Weather seal between a thin sheet-steel door and the box behind it; 4,000 a year.

Datum: centre of the door's inner face, on which the seal sits.

- The box meets it with a steel lip 6.5 mm wide, running round a rectangle. The lip's outer edge is 127 mm from centre at the sides and 112 mm above and below.
- With the door locked, the lip stands 4.2 mm from the door at the hinge side and 3.9 mm at the lock side.
- Squeeze between 25 and 40% everywhere.
- The whole seal may push back with no more than about 60 N, as the door is only 0.8 mm thick.
- Door flanges begin 132.5 mm from centre at the lock side and 117.5 mm above and below.
- Rain, and -25 to 60 °C outdoors.

The door's stiffness decides the material. The lip covers 6.5 mm of a loop 918 mm long, so 60 N allow about 10 kPa. That calls for a soft polyurethane foam with 10 kPa at 30% squeeze.

The section is a half-round of 6.3 mm radius with its flat side on the door. A gap of 4.2 mm squeezes it by 33% and one of 3.9 mm by 38%, both inside the range. The flat gives 12.6 mm of width to glue.

The loop's centre line is 248 x 218 mm, so the crown meets the lip and the foot stays 2.2 mm clear of the door's flanges. Its corners turn on an 8 mm radius, which keeps the section even all the way round. The foam is moulded as one closed loop, in a groove under a flat lid, so there is no joint for water to find.

The part in FreeCAD (millimetres):

```python
"""Gasket. A half-round bead that the lips squeeze by a third. The foam is the soft grade for thin doors,
10 kPa at 30%, so the door's lock carries about 30 N and its hinges the rest."""

import FreeCAD as App
import Part
from FreeCAD import Vector

WIDTH = 280
HEIGHT = 250
GASKET_INSET, GASKET_R, GASKET_CORNER = 16, 6.3, 8

Z = Vector(0, 0, 1)
x = WIDTH / 2 - GASKET_INSET
corner_x = x - GASKET_CORNER
corner_y = HEIGHT / 2 - GASKET_INSET - GASKET_CORNER
corner = Vector(corner_x, corner_y, 0)

# half-round profile at the upper end of the right side
start = Vector(x + GASKET_R, corner_y, 0)
end = Vector(x - GASKET_R, corner_y, 0)
arc = Part.Arc(start, Vector(x, corner_y, GASKET_R), end).toShape()
profile = Part.Face(Part.Wire([arc, Part.LineSegment(end, start).toShape()]))

# one short side, one corner and one long side, then the same turned half round
half = [
    profile.extrude(Vector(0, -2 * corner_y, 0)),
    profile.revolve(corner, Z, 90),
    profile.rotated(corner, Z, 90).extrude(Vector(-2 * corner_x, 0, 0)),
]
# the corner that joins the top side to the left side
half.append(
    profile.rotated(corner, Z, 90)
    .translated(Vector(-2 * corner_x, 0, 0))
    .revolve(Vector(-corner_x, corner_y, 0), Z, 90)
)
pieces = half + [s.rotated(Vector(0, 0, 0), Z, 180) for s in half]
gasket = pieces[0].multiFuse(pieces[1:]).removeSplitter()

result = gasket
Part.show(result)
```
